Design the lid over the electronics in a robot's elbow joint. Service staff must get it off with a blade and no other tool.

- The housing is a 130 mm barrel, its end cut at 17°, high on one side.
- Inside the rim is a counterbore of radius 61 mm, 4.5 mm deep, opened to 61.5 at the mouth.
- Four pockets, 11.5 mm deep, lie at 46, 134, 212 and 328°, with the high side at 90°, their walls at radius 61.1. Each has a groove 8 mm below the rim, 2 mm high and 0.7 mm deep.
- A foam gasket on the rim is 1 mm thick when closed and pushes back with up to 35 N.
- Plugs and wires stand about 16 mm above the rim's centre.
- IP54, occasional knocks, visible from all sides.
- 500 a year for some years.

A domed shell with built-in catches is worth a mould, even at 500 a year. I choose PC-ABS for its toughness, since the hooks must bend each time the lid comes off.

The dome is 2.5 mm thick and rises 22 mm over the centre of its foot, which clears the wires by about 4 mm. The foot is 128 mm across and thick enough to press the gasket from radius 61.5 to 64.

A 4 mm skirt with 0.15 mm of play centres the lid. Four hooks, 12 mm wide and 1.3 mm thick, reach into the pockets. Their barbs stand out 0.75 mm, which is 0.5 mm past the pockets' walls, and sit about 9.35 mm down, so snapping in strains them by 1.5 × 1.3 × 0.5 / 9.35² = 1.1%. That holds for a rounded root; sharp corners would multiply the strain and crack with use. So a radius of 0.5 mm joins the hooks' outer faces, which are stretched, to the foot. It ends at radius 61.35, short of where the foot presses the gasket, and stays 0.5 mm above the rim. The catching faces are raked 35°, and a pull releases them. A notch 8 mm wide on the high side takes the blade and leaves 1.4 mm of gasket land behind it. Two slides in the mould free the hooks.

The model, in CadQuery:

```python
"""Elbow joint cap. Its foot lies on z = 0, 1 mm above the housing's rim; the rim's high side, where the neck is, lies toward +y."""

import math
import cadquery as cq

RIM_LAND = 4
HOOK_ANGLES = (46, 134, 212, 328)  # uneven, so that a cap that is turned round finds no pockets
HOOK_POCKET_OUT = 0.1
HOOK_POCKET_DEPTH = 11.5
SNAP_AT = 8
HOOK_WIDTH, HOOK_GAP, BARB, BARB_RAKE, HOOK_TAPER = 12, 1.5, 0.5, 35, 0.25  # a hook is strained by 1.1%, and four hold 120 N against the gasket's 35
HOOK_ROOT = 0.5  # radius between a hook's outer face, which is stretched at each snap, and the foot
PRY_WIDTH, PRY_H, PRY_IN = 8, 1.5, 2.2  # notch for a blade on the neck's side of a cap, outside the gasket's seal
CAP_WALL, CAP_SPIGOT, CAP_SKIRT, CAP_PLAY, CAP_INSET = 2.5, 1.3, 4, 0.15, 1
GASKET_FITTED = 1


class Medium:
    r, slant = 65, 17
    cap_h, cap_tilt, cap_taper, cap_crown, cap_edge = 18, 8, 8, 4, 8


CAP_DRAFT = 3


def sin(degrees):
    return math.sin(math.radians(degrees))


def cos(degrees):
    return math.cos(math.radians(degrees))


def tan(degrees):
    return math.tan(math.radians(degrees))


def ellipse(x_radius, y_radius, y, z):
    return cq.Wire.makeEllipse(x_radius, y_radius, cq.Vector(0, y, z), cq.Vector(0, 0, 1), cq.Vector(1, 0, 0))


def oval(r, slant, z=0):
    """What a cut at that slant makes of a barrel of radius r, in the cut's own plane."""
    return ellipse(r, r / cos(slant), 0, z)


def ruled_loft(wires):
    return cq.Workplane(obj=cq.Solid.makeLoft(wires, True))


def hook_span(j, angle, more=0):
    """The angles round the rim between which a hook stands, with so much more on each side."""
    half = math.degrees((HOOK_WIDTH / 2 + more) / (j.r - RIM_LAND))
    return angle - half, angle, angle + half


def cap_body(j, foot, wall):
    """A leaning cone under a shallow dome, in the rim's plane: the cap's outside, or with a wall its inside."""
    tall, r = 2 * j.cap_h + 25, j.r - CAP_INSET
    low = tan(j.cap_taper + j.slant)
    high, flank = tan(CAP_DRAFT / 2 if wall else CAP_DRAFT), tan(j.cap_taper)
    if wall:
        thinning = (r - foot - wall) / j.cap_h
        low, flank = low - thinning, flank - thinning / 2
    ends = [
        ellipse(foot - z * flank, foot / cos(j.slant) - z * (low + high) / 2, z * (low - high) / 2, z)
        for z in (-15, tall)
    ]
    dome_r = (r - j.cap_edge) ** 2 / (2 * j.cap_crown)
    dome = (
        cq.Workplane("XZ")
        .sphere(dome_r - wall)
        .rotate((0, 0, 0), (0, 1, 0), 90)
        .translate((0, 0, -dome_r))
        .rotate((0, 0, 0), (1, 0, 0), j.cap_tilt)
        .translate((0, 0, j.cap_h + j.cap_crown))
        .rotate((0, 0, 0), (1, 0, 0), -j.slant)
    )
    return (
        ruled_loft(ends)
        .intersect(dome)
        .faces("%SPHERE")
        .edges()
        .fillet(max(j.cap_edge - wall, 1))
        .intersect(cq.Workplane().box(4 * j.r, 4 * j.r, 2 * tall, centered=(True, True, False)))
    )


HOOK_LENGTH = HOOK_POCKET_DEPTH + GASKET_FITTED - 0.3


def hook_strips(j, more=0):
    """Where the hooks stand, seen along the cap's axis."""
    bore = j.r - RIM_LAND
    strips = cq.Workplane()
    for angle in HOOK_ANGLES:
        first, _, last = (bore * cos(t) for t in hook_span(j, angle, more))
        strips = strips.moveTo((first + last) / 2, math.copysign(j.r, sin(angle))).rect(abs(last - first), 2 * j.r - 1)
    return strips


def feather_edges(j, more, r, way):
    """A strip's side runs out flat on the hook (way -1) and on the skirt (way 1); each is cut off square where the side crosses radius r."""
    points = []
    for angle in HOOK_ANGLES:
        x = max(abs((j.r - RIM_LAND) * cos(t)) for t in hook_span(j, angle, more))
        y = math.sqrt(r ** 2 - x ** 2) / cos(j.slant)
        points.append((math.copysign(x + way * RIM_LAND / 2, cos(angle)), math.copysign(y + way * RIM_LAND, sin(angle))))
    return cq.Workplane().pushPoints(points).rect(RIM_LAND, 2 * RIM_LAND)


def hook_ends(j):
    return feather_edges(j, 0, cap_bore(j) + CAP_SPIGOT - 2 * HOOK_TAPER, -1)


def cap_spigot(j):
    """A skirt that centres the cap, and four hooks: a tapered tip leads each in, and its raked ledge lets a blade prise it off."""
    r, wall, catch = j.r - RIM_LAND - CAP_PLAY, j.r - RIM_LAND + HOOK_POCKET_OUT, -GASKET_FITTED - SNAP_AT
    root = [(r + HOOK_ROOT * (1 - cos(a)), HOOK_ROOT * (sin(a) - 1)) for a in range(90, -1, -15)]  # six flats, within 0.005 of the radius
    steps = (*root, (r, catch + (wall - r) * tan(BARB_RAKE)), (wall + BARB, catch - BARB * tan(BARB_RAKE)), (wall + BARB, catch - 0.7), (r - HOOK_TAPER, -HOOK_LENGTH))
    hooks = (
        ruled_loft([oval(across, j.slant, z) for across, z in steps])
        .intersect(hook_strips(j).extrude(-HOOK_LENGTH))
        .cut(hook_ends(j).extrude(-HOOK_LENGTH))
    )
    return (
        cq.Workplane(origin=(0, 0, -CAP_SKIRT))
        .ellipse(r, r / cos(j.slant))
        .extrude(CAP_SKIRT)
        .cut(hook_strips(j, HOOK_GAP).extrude(-CAP_SKIRT))
        .cut(feather_edges(j, HOOK_GAP, cap_bore(j), 1).extrude(-CAP_SKIRT))
        .union(hooks)
    )


def pry_notch(j, reach=10):
    return (
        cq.Workplane()
        .box(PRY_WIDTH, reach, PRY_H, centered=(True, False, False))
        .translate((0, (j.r - PRY_IN) / cos(j.slant), 0))
    )


def cap_bore(j):
    return j.r - RIM_LAND - CAP_PLAY - CAP_SPIGOT


def cap_outside(j):
    return cap_body(j, j.r - CAP_INSET, 0)


def cap_inside(j):
    bore = ruled_loft([oval(cap_bore(j), j.slant), oval(cap_bore(j) + HOOK_LENGTH * tan(0.5), j.slant, -HOOK_LENGTH)])
    return cap_body(j, cap_bore(j) - CAP_PLAY, CAP_WALL).union(bore)


def make_cap(j):
    return cap_outside(j).union(cap_spigot(j)).cut(cap_inside(j)).cut(pry_notch(j))


result = make_cap(Medium)
```
